Design the link that carries a servo's motion to one leg of a small indoor walking robot. It joins two holes 84 mm apart whose axes are parallel: a plain 1.3 mm hole in a nylon servo horn 1.8 mm thick, and a 1.2 mm hole in a brass flag 0.6 mm thick. The horn's middle plane lies 1 mm to one side of the flag's. The link pulls with up to 8.7 N and pushes with about 3 N. At one end of the swing it stands 31° from the normal of a plate whose underside is only 5.1 mm above the horn's hole. It has to go in by hand and stay in without loose parts; thirty are made a year.

Both holes suit 1 mm wire, and bent ends need no loose parts. I use music wire, bent cold, then zinc-plated and baked. As a strut 84 mm long it buckles at 14 N, against a push of 3 N.

The horn end is a Z-bend. Its outer bend has a 2.5 mm radius because it must thread through the arm: that curve needs a 1.22 mm hole, while a 2 mm radius would need the full 1.3 mm. The straight tail beyond it is only 2 mm, which leaves about 1 mm under the plate at the end of the swing.

The flag end is a hook of 2 mm radius with a 3 mm tail. The pull runs 3 mm beside the shank at the horn, so the bending stress is 8.7 × 3 / 0.098 = 270 MPa, low for this wire.

CAD program (CadQuery, mm):

```python
"""Lever."""

import cadquery as cq

WIRE_D, WIRE_BEND, WIRE_CHAMFER = 1, 2, 0.2
LEVER = 84  # from the horn's hole to the flag's, alike on all six legs
HORN_STEP, LEVER_TAIL = 6.5, 3  # a Z-bend in the horn and a hook in the flag, each ending in a straight tail
HORN_TAIL = 2  # the Z-bend's tail is the shorter one, and clears the plate with the horn swung right in
TAIL_BEND = 2.5  # the wide bend that threads through the horn: it needs a hole of 1.22 in the 1.8 arm

HOOK_Z = WIRE_BEND - LEVER


def lever_path():
    """From the Z-bend in the horn, at the origin, down to the hook in the brass flag."""
    return (
        cq.Workplane("YZ")
        .moveTo(-HORN_STEP, TAIL_BEND + HORN_TAIL)
        .lineTo(-HORN_STEP, TAIL_BEND)
        .tangentArcPoint((TAIL_BEND - HORN_STEP, 0), relative=False)
        .lineTo(-WIRE_BEND, 0)
        .tangentArcPoint((0, -WIRE_BEND), relative=False)
        .lineTo(0, HOOK_Z)
        .tangentArcPoint((-2 * WIRE_BEND, HOOK_Z), relative=False)
        .lineTo(-2 * WIRE_BEND, HOOK_Z + LEVER_TAIL)
        .wire()
    )


path = lever_path()

wire = (
    cq.Workplane("XY", origin=(0, -HORN_STEP, TAIL_BEND + HORN_TAIL))
    .circle(WIRE_D / 2)
    .sweep(path)
    .faces("%PLANE")
    .edges()
    .chamfer(WIRE_CHAMFER)
)

result = wire
```
